A robot wheel's bearing has to be held 25 mm away from the hull's side plate, and I need the distance piece. An M6 screw runs through the bearing, your part and a 6.4 mm hole in the plate, and is tightened to 0.8 N m over the locknut's drag, which clamps everything with about 670 N. At two of the ten wheels, the track's upper rollers, the hole is an upright slot, 6.4 mm wide and 33.4 mm long. The bearing is a 626. Its inner ring is 10.2 mm in outside diameter, and the shields and outer ring beyond it must stay free to turn. Where your part enters the wheel, the opening is 14 mm.

The wheel can load the screw sideways with 29.4 N, 28 mm from the plate. Ten go in each robot, so 20,000 a year, and pennies count.

At this quantity a moulded sleeve costs less than a turned one, and PA6 is tough enough for the clamp. The body is 11.2 mm across at the plate and tapers slightly for draft. Over the last 0.8 mm it narrows to a 10 mm nose, so it touches only the bearing's inner ring.

The bore is 6.2 mm at the nose and wider at the foot, so the core pin draws out. The nose is the smallest section: 670 N on 48 mm² is 14 MPa. Over a roller's slot the foot has only 29 mm² to bear on, at 23 MPa, which PA6 still takes. Nylon creeps under steady load, so I wouldn't tighten the screw further.

The side load makes 823 N mm at the plate. With the full clamp, the foot stays closed on a round hole up to about 1,300 N mm, so a freshly tightened wheel doesn't rock. That takes about 410 N of clamp, though, and creep can halve the 670 N within months. Tighten the nuts to the same 0.8 N m again after the first week and at every service. Over a slot the foot opens from about 700 N mm, so the full 29.4 N would rock a roller even when freshly tightened. A roller never stands on the ground, though, and carries only the track: a stalled pull of 22.5 N, bent by 32° at most, presses with 2 × 22.5 × sin 16° = 12.4 N, or 350 N mm. Half the clamp holds no more than that over a slot, so the rollers' nuts need the same retightening. A chamfer opens the bore at the foot.

The model, in build123d:

```python
"""Wheel spacer. Its nose bears on the bearing's inner ring only."""

from itertools import pairwise
from math import radians, tan
from build123d import *

M6_CLEAR = 6.4
DRAFT = 1
TRACK_Y = 99.5
WHEEL_W = 11
BEARING_W = 6
BEARING_SUNK = 2
SPACER_D, SPACER_NOSE_D, SPACER_NOSE_L = 11, 10, 0.8  # the axle nuts take 0.8 N m over their own drag: 670 N, or 14 MPa on the nylon at the nose and 23 MPa at the foot over a roller's slot
HULL_Y = 72  # outer face of a side plate
SPACER_L = TRACK_Y + WHEEL_W / 2 - BEARING_SUNK - BEARING_W - HULL_Y


def profile(corners, on=Plane.XY):
    """A polygon; a corner's third number is its radius."""
    points = [c[:2] for c in corners]
    if sum(a[0] * b[1] - a[1] * b[0] for a, b in pairwise(points + points[:1])) < 0:
        points.reverse()
    with BuildSketch(on) as sketch:
        Polygon(*points, align=None)
        for x, y, *radius in corners:
            if radius and radius[0]:
                fillet(sketch.vertices().sort_by_distance((x, y, 0))[0], radius[0])
    return sketch.sketch


def turn(corners, mode=Mode.ADD):
    """Revolves a profile of (radius, z) about Z."""
    revolve(profile(corners, Plane.XZ), Axis.Z, mode=mode)


r, bore, lean = SPACER_D / 2, M6_CLEAR / 2 - 0.1, SPACER_L * tan(radians(DRAFT / 2 + 0.05))
with BuildPart() as spacer:
    turn([(bore + lean + 0.3, 0), (r + lean / 2, 0), (r - lean / 2, SPACER_L - SPACER_NOSE_L), (SPACER_NOSE_D / 2, SPACER_L), (bore, SPACER_L), (bore + lean, 0.3)])

result = spacer.part
```
